A welded roasting cradle needs a top frame that ties its supports together and carries their load to a handle at each end. Take the datum at mid-length, 6.9 mm above where the centre lines of the supports' two 26° slopes would meet. Five V-shaped supports of 6 mm wire, at x = 0, ±50 and ±100 mm, meet the frame from below along two lines 278 mm apart. The handles' 6 mm legs lean 10° outward just inside the frame's ends, centred at x = ±143.7, y = ±65, z = 31.7 mm. Turned over, the cradle stands on the frame and on the grips, whose tops are at z = 71 mm; slabs then enter across the slopes' meeting line, which must stay open. Lifted by grips at x = ±190.7 mm, it carries 137 N cold or 103 N hot, spread over all five supports or the middle three. It sees 200 °C, food and dishwashers. We need 10,000 a year.

The frame is one closed loop of 304 stainless wire: two straight rails, and ends that dip at 26°. Nothing runs along the bottom of the V, which keeps the gaps open for slabs.

The rails alone carry the lifting moment, each 34.25 × 190.7 − 13.7 × 150 = 4,480 N·mm at the middle. In 6.5 mm wire that is 166 MPa, under the 205 MPa yield of weld-softened wire; 6 mm would see 211 MPa. A load on three supports gives 200 MPa cold, and 150 MPa hot against about 145, so the wire may just yield there. Only its skin would: the whole section gives way at 145 × 6.5³ / 6 = 6,640 N·mm, against 4,050 hot, so the rails keep their shape and 6.5 mm stands.

The ends lie 300 mm apart between centre lines, so that the legs bear on their inner sides. Rail centres are 67.8 mm above the datum, which puts their tops level with the grips.

A CNC wire former makes all six bends at one centre-line radius, 10 mm. The ends meet in a straight end arm, off the rails, and are butt welded and dressed flush.

CAD program (CadQuery, mm):

```python
"""Frame. Two rails along X and two V ends; the origin lies midway between the apexes."""

from math import radians, tan
import cadquery as cq

FRAME_D = 6.5  # heavier, as the two rails alone span from grip to grip
FRAME_BEND_R = 10
FRAME_LENGTH = 300
FRAME_WIDTH = 278
SLOPE = 26  # of each arm of the V
SEAM_Y = 30  # dressed butt weld in an end arm, between apex and leg, where the load is least
slope = radians(SLOPE)
V_DEPTH = FRAME_WIDTH / 2 * tan(slope)
FRAME_END = [(FRAME_WIDTH / 2, V_DEPTH), (0, 0), (-FRAME_WIDTH / 2, V_DEPTH)]
FRAME_SEAM = (FRAME_LENGTH / 2, SEAM_Y, SEAM_Y * tan(slope))
FRAME_PATH = [
    FRAME_SEAM,
    (FRAME_LENGTH / 2, *FRAME_END[0]),
    *[(-FRAME_LENGTH / 2, y, z) for y, z in FRAME_END],
    *[(FRAME_LENGTH / 2, y, z) for y, z in reversed(FRAME_END[1:])],
    FRAME_SEAM,
]
path = FRAME_PATH
diameter = FRAME_D
bend_radius = FRAME_BEND_R

# Each bend: start point, direction of the incoming straight, end point
corners = [cq.Vector(*p) for p in path[1:-1]]
bends = []
for before, corner, after in zip(
    corners[-1:] + corners[:-1], corners, corners[1:] + corners[:1]
):
    into = (corner - before).normalized()
    out = (after - corner).normalized()
    setback = bend_radius * tan(into.getAngle(out) / 2)
    bends.append((corner - into * setback, into, corner + out * setback))

# Centre line: a straight up to each bend, then the bend
edges = []
for previous, bend in zip(bends[-1:] + bends[:-1], bends):
    edges.append(cq.Edge.makeLine(previous[2], bend[0]))
    edges.append(cq.Edge.makeTangentArc(*bend))
centre = cq.Wire.assembleEdges(edges)

result = (
    cq.Workplane(cq.Plane(origin=bends[-1][2], normal=bends[0][1]))
    .circle(diameter / 2)
    .sweep(centre)
)
```
